- Two welded box columns carry the beam of a gantry that prints and mills. This plate closes a column's front, and also the back of one of them.
- Datum: the top of the column's foot plate, on the column's middle line. The cap plate lies 1600 mm above it.
- Two side plates, 12 thick and 466 deep, stand with their outer faces 380 apart. The part covers their edges.
- The foot plate is 500 wide and ends 17 in front of those edges. The cap plate reaches farther.
- At the back, two ribs 10 thick meet the part 178 either side of the middle, up to 810 high.
- The machine's head tilts a column forward with up to 2.8 kN m at its top. Milled sizes should hold ±0.3 mm per metre.
- Nothing is screwed to the part. Indoors, with chips.
- 60 a year.

Stiffness decides here, since the load hardly stresses the steel.

The part is a plain plate of S235, 380 x 1600 and 12 thick, cut by laser and welded in. It is as wide as the column, so it covers both side plates' edges and each corner can be welded along its full height.

Front and back plates lie farthest from the column's middle and give about 72% of its stiffness fore and aft. With 12 thick plates the column has 7.2·10⁸ mm⁴. The head then tilts its top by 2.8·10⁶ x 1600 / (210000 x 7.2·10⁸) = 0.00003, or 0.03 mm per metre, a tenth of the tolerance.

In front, 12 also leaves 5 of the foot plate for a weld.

Between the sides the plate spans 356, only 30 times its thickness, so it needs no ribs against buckling. It has no holes, so one drawing serves front and back.

The part in OpenSCAD (millimetres):

```openscad
// Column face.

$fn = 96;

EDGE_BREAK = 0.3;  // every cut edge is broken so before coating; it is drawn on the outer plates and panels only
COLUMN_W = 380;
COLUMN_Z = [555, 2155];
COLUMN_T = 12;

function size(span) = span[1] - span[0];

// A sheet in the XZ plane, t thick, standing on z = 0, with the edges of both broad faces chamfered.
module plate(w, t, h, edge = EDGE_BREAK) {
    translate([0, 0, h / 2])
        hull() {
            cube([w, t - 2 * edge, h], center = true);
            cube([w - 2 * edge, t, h - 2 * edge], center = true);
        }
}

plate(COLUMN_W, COLUMN_T, size(COLUMN_Z));
```
